Therapists set a leg-training device by hand, with four like knobs on M8 screws: two clamp its slope and two move its stops. Each knob takes a plain 8 mm shaft end 12 mm deep, held by a 3 mm spring pin 24 mm long that crosses the shaft 6 mm from the knob's inner face. It must pass 2 N m both ways and be easy on the fingers; the nearest rail lies 28.7 mm from the axis. The knobs are wiped with cleaner, and 40 are needed a year.

Forty a year do not pay for a mould, so the knob is turned and milled from black acetal bar, which needs no coating and stands wiping.

A diameter of 35 mm suits the hand and leaves 11.2 mm to the rail for fingertips. But a smooth rim would fall short of 2 N m: that takes 57 N of friction on each side, and a firm pinch of 100 N, at a friction of about 0.4, gives 40 N, or 1.4 N m. So the rim has eight rounded flutes along its length, 8 mm wide and 2 mm deep, with the cross hole coming out between them. Thumb and finger lie in opposite flutes and push on their walls, which slope about 19° halfway to the edge. With 22° for the friction, the same pinch gives 100 × tan(19° + 22°) = 87 N on each side, or 2.7 N m even at the flutes' floor, 15.5 mm from the axis. The flutes' edges are rounded to 1.5 mm, to be easy on the fingers. The length is 17 mm: 12 mm for the blind bore and 5 mm of closed end, so no shaft shows. Both rims have a 1 mm chamfer, which follows the flutes.

The pin drives through the plastic, so I check its bearing. Each side holds 8 mm of pin, 3 mm wide, with the two middles 16 mm apart. At 2 N m that is 125 N on 24 mm², about 5 MPa, which acetal takes easily. The cross hole runs right through the knob, so the pin can be driven out again; its ends sit 5.5 mm under the surface.

The part in build123d (millimetres):

```python
"""Knob."""

from build123d import *

KNOB_D, KNOB_L, KNOB_EDGE = 35, 17, 1
FLUTES, FLUTE_DEPTH, FLUTE_R, FLUTE_EDGE = 8, 2, 6, 1.5  # for grip; the radius makes them 8 mm wide, and the last rounds their edges
KNOB_BORE = 8
KNOB_DEPTH = 12
KNOB_PIN_D = 3
KNOB_PIN_AT = 6
DOWN = (Align.CENTER, Align.CENTER, Align.MAX)
X, Y, Z = Vector(1, 0, 0), Vector(0, 1, 0), Vector(0, 0, 1)


def at(x, y, z, up=Z, along=None):
    """A place with its z along up and its x along along."""
    return Plane((x, y, z), x_dir=along or (Z if abs(up.X) > 0.9 else X), z_dir=up).location


def drilled(places, d, depth):
    """Holes that run down the z of each place."""
    with Locations(*places):
        Cylinder(d / 2, depth, align=DOWN, mode=Mode.SUBTRACT)


def rim_outline():
    """A circle with rounded flutes, the first of them on x."""
    with BuildSketch() as sketch:
        Circle(KNOB_D / 2)
        with PolarLocations(KNOB_D / 2 - FLUTE_DEPTH + FLUTE_R, FLUTES):
            Circle(FLUTE_R, mode=Mode.SUBTRACT)
        fillet(sketch.vertices(), FLUTE_EDGE)
    return sketch.sketch


with BuildPart() as knob:
    extrude(Rot(Z=180 / FLUTES) * rim_outline(), KNOB_L, dir=Z)  # turned by half a step, so that the cross hole comes out between flutes
    chamfer(knob.edges().filter_by(GeomType.CIRCLE), KNOB_EDGE)
    drilled([at(0, 0, 0, -Z)], KNOB_BORE, KNOB_DEPTH)
    drilled([at(0, KNOB_D / 2, KNOB_PIN_AT, Y)], KNOB_PIN_D, KNOB_D)

result = knob.part
```
